In a robot's wrist this part hangs from a rotating spindle and carries the hand, which bends in it. Datum: the bend axis (y), z toward the forearm; mm.

- Spindle: hexagon 14 across flats, z 18 to 31, with a groove for a 3 × 20 pin at z = 24.5. Cable and finger wires leave its 9 bore.
- Spindle bearing: inner ring 17 bore, face at z = 32.
- Cuff: fixed ring, 53 × 61, underside z = 23.5, hole 28. A front track, 26 to 47 across and 5 deep, spans 210°. Roll stops at ±85°.
- Hand: heel at y ±20.6, with recesses of 10 radius round the axis outside it. It bends ±25° and then reaches z = 16.
- Front: servo horn on the axis, 12 long, 7 wide, hub 9, outer face y = −23.5, M3 screw.
- Rear: shoulder screw, 4 × 4, seated on the heel.
- Torque: bend 0.9 N m, roll 1.6.
- 200 a year.

Two lugs, a plate and a hub make the fork. PA12 powder printing gives all three in one piece with the horn's pocket.

The plate is 5 mm thick with its underside at z = 18, 2 mm above the tilted hand. It clears the cuff by 0.5 mm. The hexagon socket runs right through it, so cable and wires pass down the middle. A cross pin in the spindle's groove holds the fork up.

The lugs are 7 mm thick and rounded to 9 mm radius, inside the hand's recesses. In the front one a pocket in the shape of the horn, open downward, takes the bend torque on its flanks, so the M3 screw only holds the horn in. The rear lug turns on the shoulder screw in a drilled 4.1 mm hole, with the head sunk.

A peg 40° wide runs in the cuff's track: (210 − 40) / 2 gives ±85°. At 1.6 N m it bears about 90 N on a 10 mm wide flank.

CAD program (CadQuery, mm):

```python
"""Wrist fork. About the bend axis."""

import math
import cadquery as cq

CLEAR = {2.2: 2.5, 2.9: 3.3, 3: 3.4, 4: 4.5, 5: 5.5, 6: 6.6, 8: 9}  # clearance holes by screw size
PLAY = 0.2  # room in printed pockets, over their whole width: 0.1 a side
RUN = 0.1
HORN_SHORT = 12
HORN_ARM_Z = (4, 6.5)
HORN_HUB = 9
HORN_W = 7
BEARINGS = {"6803": (17, 26, 5), "6900": (10, 22, 6), "6805": (25, 37, 7)}
SIZING = 0.01  # the drilled pivot hole is drawn this much under its drill, and prints smaller still
HUB_SHOULDER = 19.5
SPINDLE_HEX = 14
SPINDLE_GROOVE = 12
WRIST_SPINDLE = (13, 18, 6)
SPINDLE_PIN_X = SPINDLE_GROOVE / 2 + 1.55
ROLL_PEG = (46, 40, 4.5)
FOREARM = 240
WRIST_Z = -209
CUFF_RING, CUFF_END = (26.5, 30.5), -216.5
LUG_Y, LUG_R, BEND_SERVO_Y, BEND_HEAD_Y = (21, 28), 9, -17, -26.7
HEEL_Y = LUG_Y[0] - 0.4
WRIST_PIVOT = 4
SHOULDER_SCREWS = {"Shoulder screw": (4, 4, 3, 4), "Neck screw": (5, 8, 4, 5)}  # diameter and length of shoulder and of thread


def bore(d, y0, y1):
    """A cylinder along the bend axis between two values of y."""
    return cq.Workplane("XZ", origin=(0, y0, 0)).circle(d / 2).extrude(y0 - y1)


top, plate = FOREARM + WRIST_Z, (18, FOREARM + CUFF_END - 0.5)
inner, outer = LUG_Y

# the two lugs
fork = (
    cq.Workplane("XZ")
    .moveTo(-LUG_R, 0)
    .threePointArc((0, -LUG_R), (LUG_R, 0))
    .lineTo(LUG_R + 3, plate[0])
    .lineTo(-LUG_R - 3, plate[0])
    .close()
    .extrude(outer, both=True)
)
fork = fork.cut(cq.Workplane("XY", origin=(0, 0, -20)).rect(40, 2 * inner).extrude(plate[0] + 20))

# the plate, the hub and the roll peg
fork = fork.union(
    cq.Workplane("XY", origin=(0, 0, plate[0]))
    .ellipse(CUFF_RING[0] - 1, outer + 2.5)
    .extrude(plate[1] - plate[0])
)
hub = (
    cq.Workplane("XZ")
    .polyline([
        (0, plate[1]), (13, plate[1]), (13, top - 0.5),
        (HUB_SHOULDER / 2, top - 0.5), (HUB_SHOULDER / 2, top + 0.9), (0, top + 0.9),
    ])
    .close()
    .revolve(360, (0, 0, 0), (0, 1, 0))
)
peg_top = FOREARM + CUFF_END + ROLL_PEG[2]
peg = (
    cq.Workplane("XZ")
    .polyline([(12, plate[1]), (ROLL_PEG[0] / 2, plate[1]), (ROLL_PEG[0] / 2, peg_top), (12, peg_top)])
    .close()
    .revolve(ROLL_PEG[1], (0, 0, 0), (0, 1, 0))
    .rotate((0, 0, 0), (0, 0, 1), 270 - ROLL_PEG[1] / 2)
)
fork = fork.union(hub).union(peg)
fork = fork.cut(cq.Workplane("XY", origin=(0, 0, top)).circle((BEARINGS["6803"][0] + PLAY) / 2).extrude(1))

# the hexagon socket for a spindle, and the hole for the pin that lies in its groove
socket = (
    cq.Workplane("XY", origin=(0, 0, top))
    .polygon(6, 2 * (SPINDLE_HEX + 0.1) / math.sqrt(3))
    .extrude(-(WRIST_SPINDLE[0] + PLAY))
    .rotate((0, 0, 0), (0, 0, 1), 30)
)
pin = (
    cq.Workplane("XZ", origin=(-SPINDLE_PIN_X, 0, top - WRIST_SPINDLE[0] / 2))
    .circle(1.5)
    .extrude(14, both=True)
)
fork = fork.cut(socket).cut(pin)

# the horn slides up into the front lug
seat = BEND_SERVO_Y - HORN_ARM_Z[1]
arm = HORN_SHORT + HORN_W / 2 + PLAY
fork = (
    fork.cut(bore(HORN_HUB + PLAY, 0, seat))
    .cut(cq.Workplane("XZ").center(0, -LUG_R / 2).rect(HORN_HUB + PLAY, LUG_R).extrude(-seat))
    .cut(cq.Workplane("XZ").center(0, arm / 2).rect(HORN_W + PLAY, arm).extrude(-seat))
    .cut(bore(CLEAR[3], 0, -outer))
    .cut(bore(6.2, BEND_HEAD_Y, -outer))
)

# the pivot screw in the rear lug
fork = (
    fork.cut(bore(WRIST_PIVOT + RUN - SIZING, 0, outer))
    .cut(bore(WRIST_PIVOT + 3.6, HEEL_Y + SHOULDER_SCREWS["Shoulder screw"][1] - PLAY, outer))
)

result = fork
```
